Under a busway outlet, five insulated bars stand on edge with their middles at -34, -17, 0, 17 and 33 mm across the run, the first four 5.9 mm thick and the last 3.9, and their lower edges 26.4 mm below their axis. This part, of which 2,000 are needed a year, holds their lower halves apart and floors the outlet's wells at the height of the axis; it rests on two steel sills 1.9 mm thick, 30.4 mm apart between middles and 35 mm below the axis, and fits between socket walls 113.8 mm apart that reach 8 mm below the axis, and housing sides 100 mm apart. The bars are lowered in from above, a 40 kA peak drives neighbours apart with 10.9 kN per metre, and the part must not melt at 750 °C.

The short circuit decides the shape: over this part's 113 mm, neighbouring bars push apart with 10.9 x 0.113 = 1.2 kN. (Thin wires 17 mm apart would push with 0.2 x 40² / 17 = 18.8 kN per metre; bars 50.8 mm high push with 0.58 of that.) Each bar therefore stands in its own groove, with a tooth between it and the next. Three cross ribs, 27.5 mm apart, tie the teeth together and shorten the span of their walls. The strength under fault is to be tested.

Glass-filled thermoset (BMC) insulates and does not melt in the fire. Compression moulding forms the grooves from above and the hollow teeth from below, so the walls stay near 2.5 mm instead of becoming thick lumps.

The grooves leave 0.3 mm each side of the insulated bars at their floors. They widen upward by 1° of draft and have a 1 mm chamfer at the top, which leads the bars in. Two runners, 2.5 mm wide at their roots, stand on the sills and carry the deck.

The part in FreeCAD (millimetres):

```python
"""Socket support. A hollow cradle with two runners on the channels' sills: a groove for each bar, and a deck that floors the wells.

Cross ribs tie the teeth together against the bars' short-circuit forces."""

import math
import FreeCAD as App
import Part
from FreeCAD import Vector

CHANNEL_T = 1.9  # 14 gauge
POLES = N, L1, L2, L3, PE = -2, -1, 0, 1, 2  # places in the stack, from near to far
BAR_H = 50.8  # 2 inch flat
LIVE_T = 4
BAR_T = {pole: LIVE_T / 2 if pole == PE else LIVE_T for pole in POLES}
EDGE_LAND = 1  # flat between the two rounds of an edge
TAP_PITCH = 17
MICA = 0.3  # tape of 0.15, half-lapped, as wound
SLEEVE = 0.65  # as shrunk onto the taped bar, from a tube of 45 x 0.5
INSULATION = MICA + SLEEVE
STACK_W = sum(t + 2 * INSULATION for t in BAR_T.values())  # its 25 layers scatter by 1.15 either way
STACK_TOP = BAR_H / 2 + INSULATION
TAP_Y = {pole: pole * TAP_PITCH - (LIVE_T - BAR_T[pole]) / 2 for pole in POLES}
LINER_T = 0.5
WEB_IN = STACK_W / 2 + LINER_T
WEB_OUT = WEB_IN + CHANNEL_T
SILL_DEPTH = 35  # below the bars' axis
ROW_X = 27.5
WALL = 2.5
DRAFT = 1
SLOPE = math.tan(math.radians(DRAFT))
RIB = 3
RIB_R = 0.7
GROOVE_PLAY = 0.3
SUPPORT_L = 113  # 0.4 of play to each of the socket's drafted walls
SUPPORT_W = 92
SUPPORT_R = 4
SUPPORT_RIBS = 3
SUPPORT_LEAD = 1


def bar_grooves(thicknesses, way, mouth, grown=0):
    """A drafted groove for each bar: from its upper (1) or lower (-1) edge to the height of the mouth."""
    floor = way * (STACK_TOP + grown)
    grooves = []
    for pole, thickness in thicknesses.items():
        y = TAP_Y[pole]
        narrow = thickness / 2 + INSULATION + GROOVE_PLAY + grown
        wide = narrow + abs(mouth - floor) * SLOPE
        points = [(y - narrow, floor), (y + narrow, floor), (y + wide, mouth), (y - wide, mouth), (y - narrow, floor)]
        profile = Part.makePolygon([Vector(-SUPPORT_L, py, pz) for py, pz in points])
        groove = Part.Face(profile).extrude(Vector(2 * SUPPORT_L, 0, 0))
        corners = [e for e in groove.Edges if e.Length > SUPPORT_L and abs(e.CenterOfMass.z - floor) < 0.01]
        grooves.append(groove.makeFillet(narrow - GROOVE_PLAY - EDGE_LAND / 2, corners))
    return grooves


def drafted_block(length, width, radius, top):
    """A block with rounded corners that widens from its top down to the sills."""
    x, y = length / 2 - radius, width / 2 - radius
    sections = []
    for z in (-SILL_DEPTH, top):
        r = radius + (top - z) * SLOPE
        arcs = [
            Part.makeCircle(r, Vector(cx, cy, z), Vector(0, 0, 1), start, start + 90)
            for cx, cy, start in ((x, y, 0), (-x, y, 90), (-x, -y, 180), (x, -y, 270))
        ]
        edges = []
        for arc, following in zip(arcs, arcs[1:] + arcs[:1]):
            edges += [arc, Part.makeLine(arc.Vertexes[-1].Point, following.Vertexes[0].Point)]
        sections.append(Part.Wire(edges))
    return Part.makeLoft(sections, True, True)


support = drafted_block(SUPPORT_L, SUPPORT_W, SUPPORT_R, 0)
support = support.cut(bar_grooves(BAR_T, -1, 0))
support = support.makeChamfer(SUPPORT_LEAD, [e for e in support.Edges if e.CenterOfMass.z > -0.01])

pockets = drafted_block(SUPPORT_L - 2 * WALL, SUPPORT_W - 2 * WALL, SUPPORT_R - WALL, -WALL)
pockets = pockets.cut(bar_grooves(BAR_T, -1, 0, WALL))

# Cross ribs, thinner towards the sills
ribs = []
rib_top = RIB / 2
rib_end = rib_top - (SILL_DEPTH - WALL) * SLOPE
for i in range(SUPPORT_RIBS):
    x = (i - (SUPPORT_RIBS - 1) / 2) * ROW_X
    points = [
        (x - rib_top, -WALL),
        (x + rib_top, -WALL),
        (x + rib_end, -SILL_DEPTH),
        (x - rib_end, -SILL_DEPTH),
        (x - rib_top, -WALL),
    ]
    profile = Part.makePolygon([Vector(px, -SUPPORT_W / 2, pz) for px, pz in points])
    ribs.append(Part.Face(profile).extrude(Vector(0, SUPPORT_W, 0)))
pockets = pockets.cut(ribs)

# Runners, one on each channel's sill
runners = []
runner_top = WALL / 2
runner_end = runner_top - (SILL_DEPTH - STACK_TOP) * SLOPE
for side in (-1, 1):
    y = side * (WEB_IN + WEB_OUT) / 2
    points = [
        (y - runner_top, -STACK_TOP),
        (y + runner_top, -STACK_TOP),
        (y + runner_end, -SILL_DEPTH),
        (y - runner_end, -SILL_DEPTH),
        (y - runner_top, -STACK_TOP),
    ]
    profile = Part.makePolygon([Vector(-SUPPORT_L / 2, py, pz) for py, pz in points])
    runners.append(Part.Face(profile).extrude(Vector(SUPPORT_L, 0, 0)))
pockets = pockets.cut(runners)

# All edges but those of the open underside
pockets = pockets.makeFillet(RIB_R, [e for e in pockets.Edges if e.CenterOfMass.z > RIB_R - SILL_DEPTH])

result = support.cut(pockets)
Part.show(result)
```
